A caged drone of up to 4 kg touches walls nose first at 1 m/s, and this part must meet the wall before the cage does, sometimes alone. It stands between two level 1.5 mm aluminium plates, 39 mm apart face to face. Each plate has a 3.2 mm hole for an M3x8 screw on one common vertical axis, and both end in a straight edge 6 mm ahead of that axis. Dust and spray are usual, and 240 are needed a year.

The blow should go into the plates' edges, not into two M3 screws. I therefore put an upright nose ahead of the edges, 16 mm wide and 44 mm high, so it covers both plates with 1 mm to spare above and below. It starts right at the edges, 6 mm ahead of the screws, and reaches 11 mm ahead of the screws, 5 mm beyond the plates.

An M3 screw has 0.2 mm of play at most in a 3.2 mm hole, so with a gap of even 0.3 mm the screws would take the blow before it had closed. I ask the plates' designer to widen the holes to 3.8 mm, so that the nose can be pushed against both edges while the screws are tightened. Of a plain nose 8 mm wide, allowing for rounded corners, I could count on 6 × 1.5 × 2 = 18 mm², which at nylon's 45 MPa carries some 810 N. That is too little when one bumper hits alone: 4 kg at 1 m/s bring 2 J, and to stop them within 810 N takes 2 × 2 J / 810 N = 4.9 mm of springy travel, which solid nylon between a wall and aluminium does not have. So the nose also carries two bought rubber buffers on its front, one above the other, of 45 N/mm each. They are 15 mm across and 15 mm long, so that they do not fold sideways. Together they take up the 2 J in √(2 × 2000 N mm / 90 N/mm) = 6.7 mm, at 600 N. To seat them, the nose is 16 mm wide and its front is left square instead of rounded; the web behind it is 11 mm thick, to hold a melted-in insert for each buffer's M4 stud, 8 mm above and below the middle. The buffers end 26 mm ahead of the screws. There the camera sees some 41 mm to each side, and the nearest buffers would begin at 38.5 mm, so I also ask the plates' designer to move the holes next to the camera 6 mm outboard. The web joins a 9 mm column that fills the 39 mm gap and also acts as a post. Each end has a 4 mm hole, 7.5 mm deep, for a melted-in M3 insert; the screw reaches 6.5 mm in.

PA12 is tough and does not scratch tank linings as metal would. At 240 a year, sintering needs no mould.

The part in FreeCAD (millimetres):

```python
"""Bumper."""

import FreeCAD as App
import Part
from FreeCAD import Vector

SIDES = (1, -1)  # top, bottom
M3_INSERT_D = 4
M4_INSERT_D = 5
INSERT_HOLE_L = 7.5
PLATE_T = 1.5
POST_L = 39
NOSE_X = -292
BUMPER_X = -286
BUMPER_D = 9
BUMPER_W = 16  # seats the 15 mm rubber buffers
BUMPER_WEB_T = 11
BUMPER_NOSE_X = -297
BUFFER_OFFSET = 8  # of each buffer from the middle, up or down
BUFFER_STUD_L = 10


def pin(start, way, diameter, length):
    """A round boss from a point along a direction."""
    return Part.makeCylinder(diameter / 2, length, Vector(*start), Vector(*way))


def make_bumper():
    """Stands between the plates; its nose lies against their edges, and carries two rubber buffers."""
    reach, edge = BUMPER_NOSE_X - BUMPER_X, NOSE_X - BUMPER_X
    nose_h = POST_L + 2 * PLATE_T + 2
    nose = Part.makeBox(edge - reach, BUMPER_W, nose_h, Vector(reach, -BUMPER_W / 2, -nose_h / 2))
    nose = nose.makeFillet(3, [e for e in nose.Edges if e.BoundBox.XLength > 1])
    post = pin((0, 0, -POST_L / 2), (0, 0, 1), BUMPER_D, POST_L)
    web = Part.makeBox(-edge, BUMPER_WEB_T, POST_L, Vector(edge, -BUMPER_WEB_T / 2, -POST_L / 2))
    bumper = nose.multiFuse([post, web]).removeSplitter()
    bores = []
    for way in SIDES:
        bores.append(pin((0, 0, way * POST_L / 2), (0, 0, -way), M3_INSERT_D, INSERT_HOLE_L))
        bores.append(pin((reach, 0, way * BUFFER_OFFSET), (1, 0, 0), M4_INSERT_D, BUFFER_STUD_L + 1))
    return bumper.cut(bores)


result = make_bumper()
Part.show(result)
```
